Between the shoulder and elbow joints of a six-axis robot arm lies this hollow link. The joints' faces are 451 mm apart on one axis. The shoulder's socket has a 138 mm bore and the elbow's a 107 mm bore, both 14 mm deep; twelve radial screws come through each wall, M4 at 5.25 mm and M3 at 4.25 mm from the face, and a 3 mm dowel in each floor sets the angle. The dowels stand 4 mm out, 65.5 mm from the axis at the shoulder and 50 mm at the elbow, both on the same side and midway between two screws. Bending reaches 420 N m at the shoulder. Power and signal leads run through the inside with a slack bow, and the folded forearm passes 95 mm from the link's axis. It works in a cleanroom; 120 are needed a year.

This link must be stiff, light and open inside. A closed round section gives all three, and sand casting round a core makes it in one piece with its ends. At 120 a year a wooden pattern pays and a die doesn't. A356 casts well and can be aged.

The outside narrows from 150 mm at the shoulder to 108 mm, then widens to 118 mm at the elbow. This stays 20 mm clear of the forearm. The wall is 4.5 mm in the waist, a safe thickness for sand. Even with the full 420 N m there, the stress is 420 000 / 36 400 = 12 MPa, so stiffness rules.

Toward both ends the wall thickens to 12 to 14 mm. There the spigots are turned, 0.12 mm smaller than their sockets, and 6 to 8 mm of metal remain for the radial threads. Each spigot stops 0.5 mm short of its socket's floor, so the shoulder seats first. Paint seals the cast skin.

The model, in CadQuery:

```python
"""Upper arm."""

import cadquery as cq

PIN_SLIP = 3.02
PIN_DEEP = 5
PIN_LAND = 6.5


class Joint:
    """One size of joint."""

    def __init__(self, r, port, lip, rim_screw):
        self.r = r  # housing
        self.port = port  # face of the side port
        self.lip = lip  # wall of a socket
        self.rim_screw = rim_screw  # the twelve radial screws of a socket: thread, length

    screw_z = property(lambda j: j.rim_screw[0] + 1.25)  # of the radial screws, from a socket's face
    band_r = property(lambda j: j.r - BAND_T)  # seat of the band
    socket_r = property(lambda j: j.band_r - j.lip)


SPIGOT = 14
BAND_T = 1.5
SPIGOT_FIT = 0.06
LARGE = Joint(76, 103, 5.5, (4, 12))
MEDIUM = Joint(60, 82, 5, (3, 10))
UPPER_ARM = 636
UPPER_L = UPPER_ARM - LARGE.port - MEDIUM.port
UPPER_ROWS = [(0, 75), (20, 68), (60, 60.5), (140, 55.5), (270, 54), (390, 56), (UPPER_L, 59)]  # z, radius
UPPER_ROOM = [(0, 61), (20, 59), (60, 55), (140, 51), (270, 49.5), (370, 49.5), (UPPER_L, 47)]


def rim_screws(j, z, depth):
    """The radial screw holes of a socket. Tapped holes are drawn at the thread's diameter."""
    hole = cq.Solid.makeCylinder(j.rim_screw[0] / 2, depth, cq.Vector(0, 0, 0), cq.Vector(-1, 0, 0))
    return (
        cq.Workplane("XY", origin=(0, 0, z))
        .polarArray(j.socket_r, 15, 360, 12)
        .eachpoint(lambda loc: hole.moved(loc), True)
    )


def clock_pin(j, z, depth):
    """The hole of the dowel that lets a spigot into its socket one way only"""
    return cq.Workplane("XY", origin=(PIN_LAND - 3 - j.socket_r, 0, z)).circle(PIN_SLIP / 2).extrude(depth)


def upper_arm_body(rows, foot, head):
    """The waisted link, or the room inside it, with the half sections (r, z) of its two ends."""
    side = [(r, z) for z, r in rows]
    return (
        cq.Workplane("XZ")
        .polyline(foot + side[:1])
        .spline(side[1:], includeCurrent=True)
        .polyline(head, includeCurrent=True)
        .close()
        .revolve(360, (0, 0, 0), (0, 1, 0))
    )


def spigot_section(j, shoulder, s):
    """The male end of a link, from its shoulder along s times z."""
    r, end = j.socket_r - SPIGOT_FIT, shoulder + s * (SPIGOT - 0.5)
    return [(r, shoulder), (r, end - s * 0.8), (r - 0.8, end), (0, end)]


def make_upper_arm():
    link = upper_arm_body(UPPER_ROWS, spigot_section(LARGE, 0, -1)[::-1], spigot_section(MEDIUM, UPPER_L, 1))
    foot_r, head_r = UPPER_ROOM[0][1], UPPER_ROOM[-1][1]
    room = upper_arm_body(
        UPPER_ROOM,
        [(0, -SPIGOT), (foot_r, -SPIGOT)],
        [(head_r, UPPER_L + SPIGOT), (0, UPPER_L + SPIGOT)],
    )
    return (
        link.cut(room)
        .cut(rim_screws(LARGE, -LARGE.screw_z, 9))
        .cut(rim_screws(MEDIUM, UPPER_L + MEDIUM.screw_z, 8))
        .cut(clock_pin(LARGE, 0.5 - SPIGOT, PIN_DEEP))
        .cut(clock_pin(MEDIUM, UPPER_L + SPIGOT - 0.5, -PIN_DEEP))
    )


result = make_upper_arm()
```
